Each arm of our drone ends in a green lamp, so that the pilot can keep sight of the machine at dusk. Design its window.

Take the face of the lamp's round circuit board as datum, with z outward. The board is 29 mm in diameter and lies at the bottom of a clear polycarbonate cup. The cup's bore is about 30 mm at the board and 30.3 mm at its mouth, 7.4 mm out. The window goes in from the mouth, rests on the board's edge and is glued to the bore. Keep the middle 26 mm of the board free for the LEDs. Light should also be visible well off to the side. Grit, pesticide mist and a garden hose hit it head-on, and people will set the arm down on it. 1,200 a year.

The cup is clear, so light also leaves to the side, through the window's sleeve and the cup's wall. The window is a hat: a 29.9 mm sleeve, 7.4 mm high and so level with the cup's mouth, closed by a dome that rises another 4 mm. Water and grit run off the dome.

The sleeve's foot stands on the board and sets the depth without a shoulder in the cup. With a 1.6 mm wall it leaves 26.7 mm free for the LEDs. Outside there is 0.05 mm of room for glue on the radius at the foot, more toward the mouth.

The window is of transparent polyamide 12, tinted green. Polycarbonate would take the knocks, but not the pesticide mist: solvents in many mixes craze and crack it. The polyamide is tough too and resists them far better. The cup stands in the same mist and would crack as polycarbonate, so its designer is asked to change it to the same polyamide, untinted; its sizes stay. The window is injection moulded. The wall is close to 1.6 mm throughout, so that the dome cools evenly and shows no sink marks. The sleeve narrows by 0.1 mm on the radius toward the dome, inside and out, which lets it leave core and cavity.

CAD program (FreeCAD, mm):

```python
"""Lamp lens, in transparent polyamide 12, tinted green."""

import math

import FreeCAD as App
import Part
from FreeCAD import Vector

LAMP_BORE = 30
LENS_RIM = 7.4
LENS_RISE = 4
LENS_WALL = 1.6


def dome_arc(top, rim):
    """Arc from the top, on the Z axis and level there, down to the rim."""
    rise = top.z - rim.z
    radius = (rim.x**2 + rise**2) / (2 * rise)
    half = math.asin(rim.x / radius) / 2
    middle = Vector(radius * math.sin(half), 0, top.z - radius * (1 - math.cos(half)))
    return Part.Arc(top, middle, rim).toShape()


r = LAMP_BORE / 2 - 0.05
inner_rim = Vector(r - LENS_WALL - 0.1, 0, LENS_RIM - 1)
inner_foot = Vector(r - LENS_WALL, 0, 0)
outer_foot = Vector(r, 0, 0)
outer_rim = Vector(r - 0.1, 0, LENS_RIM)
outer_top = Vector(0, 0, LENS_RIM + LENS_RISE)
inner_top = Vector(0, 0, LENS_RIM + LENS_RISE - LENS_WALL)

profile = Part.Wire([
    Part.makeLine(inner_rim, inner_foot),
    Part.makeLine(inner_foot, outer_foot),
    Part.makeLine(outer_foot, outer_rim),
    dome_arc(outer_top, outer_rim),
    Part.makeLine(outer_top, inner_top),
    dome_arc(inner_top, inner_rim),
])
lens = Part.Face(profile).revolve(Vector(0, 0, 0), Vector(0, 0, 1), 360)

result = lens
Part.show(result)
```
